An 11 kg battery with a flat aluminium base is pushed by hand into a bay from the side of a vehicle. Two strips, one under each edge, should carry it and let it slide.

The bay's floor is 496 mm long. Each strip lies on it lengthwise and is fixed from below, through clear holes 5.5 mm wide at ±58 mm from the middle. The stack of parts under the strip is 29 mm thick. The body's opening has a sill 10 mm above the floor, which the battery must pass over, and the battery's base should end up no higher than 13 mm. A strip may be 30 mm wide.

Mud and water get in, nobody will grease it, and jolts reach three times the weight. We need 240 strips a year.

It must slide without grease in mud and water, so I choose acetal. At a friction of about 0.25 the battery moves with 27 N, an easy push, and its aluminium base isn't scored. The strip is sawn from bar; at this volume a mould would be wasted.

It is 12 mm high, so the battery passes 2 mm above the sill. At 20 mm wide the pressure is negligible: 324 N in a jolt over two strips. It runs the full 496 mm of the floor, and both ends are sawn to a 30° ramp. The battery's edge climbs this instead of catching, and the strip fits either way round.

Two 3.3 mm holes at ±58 mm take 4.2 mm tapping screws from below. A 38 mm screw passes the 29 mm stack, reaches 9 mm into the strip, and ends 3 mm below the sliding face.

The model, in CadQuery:

```python
"""Runner."""

import math
import cadquery as cq

RUNNER_PILOT = 3.3
RAIL_Y = 58
BAY_Y = 248
RUNNER_W = 20
RUNNER_T = 12
RUNNER_RAMP = 30


def make_runner():
    top_y = BAY_Y - RUNNER_T / math.tan(math.radians(RUNNER_RAMP))
    return (
        cq.Workplane("YZ")
        .polyline([(-BAY_Y, 0), (BAY_Y, 0), (top_y, RUNNER_T), (-top_y, RUNNER_T)])
        .close()
        .extrude(RUNNER_W / 2, both=True)
        .faces(">Z")
        .workplane(origin=(0, 0, 0))
        .pushPoints([(0, -RAIL_Y), (0, RAIL_Y)])
        .hole(RUNNER_PILOT)
    )


result = make_runner()
```
